This housing holds the motor of the robot's two largest joints, so we need 300 a year. Datum: the seat face in the arm casting, z toward the output.

The casting has a 142.1 mm bore above z 0 and a 101 mm bore below it, with twelve M5 threads on a 132 mm circle. The reducer, 141.95 mm across, lies on the housing at z 6, and the same screws clamp both. Inside the reducer there is room 80 mm across up to z 16.

The housing takes an 85 mm stator, 30 mm long, whose front is at z -2. The rotor runs in it with 0.5 mm of air. The front rotor bearing is 40 x 52 x 7 at z 0 to 7, and a 40 x 52 x 5 shaft seal sits at z 9 to 14. An end bell closes the rear at z -36 with four M3 screws on a 92.5 mm circle. The motor's socket, 8.6 mm wide, comes out at the rear edge.

The joint peaks at 480 N m through a 160:1 gear.

The 0.5 mm air gap governs this part: stator bore and bearing seat must share one axis. The locating rim shares it too, to set the motor's shaft true to the reducer. All three are turned in one chucking from 6061-T6 tube. The aluminium also leads the stator's heat into the arm.

The rim is 142 mm across, to h6, and 6 mm thick. It lies between reducer and casting, so the output torque passes through the clamped joint: 480 / 0.066 / 12 = 606 N at each screw. The motor itself reacts only about 480 / 160 = 3 N m.

A strain wave gear wants its shaft true within a few hundredths. A rim of 141.95 mm, the reducer's size, would not locate: in a 142.1 mm bore it has 0.15 mm of play, so the motor's shaft could sit 0.075 mm off the bore's axis, and the reducer 0.075 mm off the other way. Hence the rim's 142 h6. Alone it does not locate either: in the casting's 142.1 mm bore it still has up to 0.125 mm of play, and can sit 0.063 mm off. The casting's designer is asked to bore 142 H7 instead of 142.1 mm, and must do so before the part is made, which leaves the housing at most 0.033 mm off. The reducer can still lie 0.045 mm off the other way, 0.078 mm in all. So the twelve screws must be tightened with the joint's axis level: rim and reducer then rest on the same side of the bore, and their axes lie at most (142 - 141.95) / 2 = 0.025 mm apart.

Behind the rim the barrel is 100 mm outside and 85 inside. Its 7.5 mm wall takes the M3 threads, 7 mm deep. A 3 mm wide shoulder at z -2 stops the stator.

A 58 mm boss rises to z 14, inside the reducer. Bearing and seal enter from opposite sides against a 2 mm ledge between them, with 0.01 mm of interference. On the mill follow the twelve 5.5 mm holes, the threads, and a 9 x 9 mm notch in the rear edge for the socket.

The part in CadQuery (millimetres):

```python
"""Large motor housing."""

import cadquery as cq

PITCH = {3: 0.5, 4: 0.7, 5: 0.8, 6: 1, 8: 1.25, 10: 1.5, 12: 1.75}
CLEAR = {3: 3.4, 4: 4.5, 5: 5.5, 6: 6.6, 8: 9, 10: 11}
LEAD = 0.5  # lead-in chamfer
PRESS = 0.02

BEARING_WIDTH = 7
BOSS_TOP = 14
SOCKET_W, SOCKET_H = 9, 7  # the motor's socket, in a notch of its housing; its plug passes every sleeve
# z runs toward the output from the seat in the link that carries it
d, circle, screw, count, flange = 142, 66, 5, 12, 6
motor, stator, stack, bearing = 100, 85, 30, 52
rear = -stack - 6  # end of the motor housing
bell_circle = (motor + stator) / 4
half = 180 / count


def tapped(d, depth):
    """Blind threads, drilled three pitches deeper."""
    core, end = (d - PITCH[d]) / 2, depth + 3 * PITCH[d]
    return (
        cq.Workplane("XZ")
        .polyline([(0, 0), (d / 2, 0), (d / 2, depth), (core, depth), (core, end), (0, end + 0.36 * core)])
        .close()
        .revolve(360, (0, 0, 0), (0, 1, 0))
        .val()
    )


seat, boss, rim = (bearing - PRESS / 2) / 2, bearing / 2 + 3, d / 2  # the rim is turned to h6, for an H7 bore

motor_housing_section = [
    (stator / 2, rear + LEAD),
    (stator / 2 + LEAD, rear),
    (motor / 2 - LEAD, rear),
    (motor / 2, rear + LEAD),
    (motor / 2, 0),
    (rim - LEAD, 0),
    (rim, LEAD),
    (rim, flange - LEAD),
    (rim - LEAD, flange),
    (boss, flange),
    (boss, BOSS_TOP - LEAD),
    (boss - LEAD, BOSS_TOP),
    (seat + LEAD, BOSS_TOP),
    (seat, BOSS_TOP - LEAD),
    (seat, BEARING_WIDTH + 2),
    (seat - 2, BEARING_WIDTH + 2),
    (seat - 2, BEARING_WIDTH),
    (seat, BEARING_WIDTH),
    (seat, LEAD),
    (seat + LEAD, 0),
    (stator / 2 - 3, 0),
    (stator / 2 - 3, -2),
    (stator / 2, -2),
]

gear_screws = cq.Workplane("XY").polarArray(circle, half, 360, count).circle(CLEAR[screw] / 2).extrude(flange)

thread = tapped(3, 7)
bell_screws = (
    cq.Workplane("XY", origin=(0, 0, rear))
    .polarArray(bell_circle, 45, 360, 4)
    .eachpoint(lambda place: thread.moved(place), useLocalCoordinates=True)
)

socket = (
    cq.Workplane("XY")
    .box(motor - stator, SOCKET_W, SOCKET_H + 2, centered=(True, True, False))
    .translate((bell_circle, 0, rear))
)

housing = (
    cq.Workplane("XZ")
    .polyline(motor_housing_section)
    .close()
    .revolve(360, (0, 0, 0), (0, 1, 0))
    .cut(gear_screws)
)
for hole in bell_screws.vals():
    housing = housing.cut(cq.Workplane(obj=hole))

result = housing.cut(socket)
```
